A feed hopper on a pond raft is refilled by hand through its top, which this lid keeps dry. The hopper measures 224 x 208 mm outside; x and y run from its middle, with x along the longer side. The hinge pin lies at x = -128, 6 mm below the lid's underside, and the hinge's leaf takes two M4 screws at x = -88, y = ±26. The opened lid lies on two ribs, 42 to 52 mm from the pin and 94 mm apart. A handle goes on the far side, and its M4 screw head must stay clear outside the hopper's wall. Someone may lean on the handle with 30 N, lid open or shut. Rain, sun and salt spray; ten a year.

Flat sheet is enough here: a lid that overhangs sheds rain without a folded rim. It is laser-cut from 3 mm 5052-H32 aluminium, which stands salt spray uncoated, and needs no bending.

At 268 x 240 mm it overhangs the hopper by 16 mm at the hinge and both sides, and by 28 mm at the handle. That leaves room for the handle's hole at x = 121, 9 mm outside the wall. The hinge edge ends right above the pin, so the lid bears on the hinge's knuckle when it is forced open.

The worst case is 30 N on the handle with the lid lying open. The lever past the ribs is 197 mm, which gives 5.9 N m, 16 MPa and, with the bend between pin and ribs, about 2.6 mm of droop. The lid weighs 0.5 kg. All three holes are 4.5 mm, cut in the same pass.

CAD program (CadQuery, mm):

```python
"""Lid."""

import cadquery as cq

CLEAR = {3: 3.4, 4: 4.5, 5: 5.5}  # clearance holes
LID_X, LID_L, LID_W, LID_T = 6, 268, 240, 3
KNOB_X = 121
HINGE_X = -128
LEAF_BOLT = (40, 26)


def both(size):
    return -size / 2, size / 2


result = (
    cq.Workplane("XY")
    .center(LID_X, 0)
    .rect(LID_L, LID_W)
    .extrude(LID_T)
    .edges("|Z")
    .fillet(2)
    .faces(">Z")
    .workplane(origin=(0, 0, LID_T))
    .pushPoints([(HINGE_X + LEAF_BOLT[0], y) for y in both(2 * LEAF_BOLT[1])] + [(KNOB_X, 0)])
    .hole(CLEAR[4])
)
```
